- Sits between a dispensing valve inside its case and the nozzle holder outside it, and covers the opening in the case round the needle's axis.
- Datum: the valve's outlet face, on the needle's axis.
- Valve: an M6 outlet, with its floor 7.8 mm behind the datum.
- Case: its end face is 5 mm ahead. A slot 11 mm wide in it, open to one side, lets the case lift off with the nozzle in place.
- Nozzle holder: M6 stem, 22.2 mm long behind an 11.5 mm shoulder. An O-ring of 1 mm cord between stem and outlet floor must be squeezed to 0.8 mm when the joint is tight.
- The holder is tightened to about 1 N m.
- 10 needed a year.

The O-ring fixes the collar's length. The stem must end 0.8 mm above a floor that lies 7.8 mm deep, so 7 mm of it enters the valve. The other 15.2 mm is the collar, which stops the holder metal to metal at the right squeeze.

It is turned from 6061-T6 bar in one chucking and anodised. The neck is 10 mm across, so the case's 11 mm slot passes over it. The neck is 5.2 mm long, which keeps the rim 0.2 mm off the case; the clamping force therefore goes to the valve and not into the case. The rim is 19 mm across and covers the slot by 4 mm a side.

The 6.1 mm bore clears the stem. At 1 N m the thread pulls about 1 / (0.2 × 0.006) = 830 N. Over the neck's 40 mm² end face that is 21 MPa. The front edge has a 2 mm bevel.

The model, in FreeCAD:

```python
"""Nozzle collar. z runs along the needle's axis, away from the valve, from the rim's rear face; the valve's outlet face, the datum, lies at z = -5.2."""

import FreeCAD as App
import Part
from FreeCAD import Vector

LEAD_IN = 0.3
HEAD_L = 112
HEAD_PLAY = 0.2
VALVE_Y = (-51, 43)
COLLAR_D, COLLAR_L, COLLAR_BEVEL, COLLAR_NECK, COLLAR_BORE = 19, 10, 2, 10, 6.1


def spun(outline):
    """The solid that an outline of (radius, z) sweeps about z."""
    points = [Vector(r, 0, z) for r, z in outline]
    face = Part.Face(Part.makePolygon(points + points[:1]))
    return face.revolve(Vector(0, 0, 0), Vector(0, 0, 1), 360)


COLLAR_REACH = HEAD_L / 2 + VALVE_Y[0] + HEAD_PLAY  # its neck passes the case and bears on the valve


def collar_outline():
    rim, neck = COLLAR_D / 2, COLLAR_NECK / 2
    return [(neck - LEAD_IN, -COLLAR_REACH), (neck, LEAD_IN - COLLAR_REACH), (neck, 0), (rim, 0), (rim, COLLAR_L - COLLAR_BEVEL), (rim - COLLAR_BEVEL, COLLAR_L)]


bore = COLLAR_BORE / 2
collar = spun([(bore, -COLLAR_REACH), *collar_outline(), (bore, COLLAR_L)])

result = collar
Part.show(result)
```
